- Function: carry and insulate a magnet coil on its steel core, inside a magnetic chuck.
- Core: 14 x 100 mm, corners rounded to 6; it stands upright in a pocket. Heights count from the pocket's floor.
- A 1 mm insulating sheet lies on the floor.
- Pocket: its wall is 10 mm from the core all round, and its lid is at 36 mm.
- Coil: 195 turns of 0.95 mm enamelled wire, 7.5 mm thick, from 1 to 34 mm high. It is wound on this part before both go over the core.
- Electrical: nine such coils in series on 24 V DC, 2.3 A; the core is earthed.
- Heat: about 6 W a coil. The pocket is then filled with epoxy.
- 540 a year.

The pocket leaves 2.5 mm beside the coil for former and resin, so the former must be thin and still insulate when warm. Aramid paper does both, and soaks up the epoxy that later locks it in place.

It is wound in layers on a mandrel 0.2 mm larger than the core all round, which needs no mould. The inside is 14.4 x 100.4 mm, 0.2 clear of the core on each side, so that the finished coil slides on. The wall is 0.8 mm, so the wire starts 1 mm from the steel, and 1.5 mm is left outside the coil for resin.

The corners follow the core, with an inside radius of 6.2 mm; the wire bends round them without a sharp edge. The sleeve is 33 mm long, the coil's full height, and has no flanges: floor sheet and resin insulate the ends.

CAD program (FreeCAD, mm):

```python
"""Coil former. z = 0 is the chuck's underside, 18 below the pocket's floor."""

import FreeCAD as App
import Part
from FreeCAD import Vector


CORE = (14, 100)
CORE_CORNER = 6
CHUCK_FLOOR = 18
LINER = 1
COIL_TOP = 52


def round_core(by, zs):
    """The block with its outline at a distance from one of the magnet's cores."""
    width, length = CORE[0] + 2 * by, CORE[1] + 2 * by
    block = Part.makeBox(width, length, zs[1] - zs[0], Vector(-width / 2, -length / 2, zs[0]))
    upright = [e for e in block.Edges if e.BoundBox.ZLength > 1]
    return block.makeFillet(CORE_CORNER + by, upright)


def core_ring(inner, outer, zs):
    return round_core(outer, zs).cut(round_core(inner, zs))


def make_coil_former():
    return core_ring(0.2, LINER, (CHUCK_FLOOR + LINER, COIL_TOP))


result = make_coil_former()
Part.show(result)
```
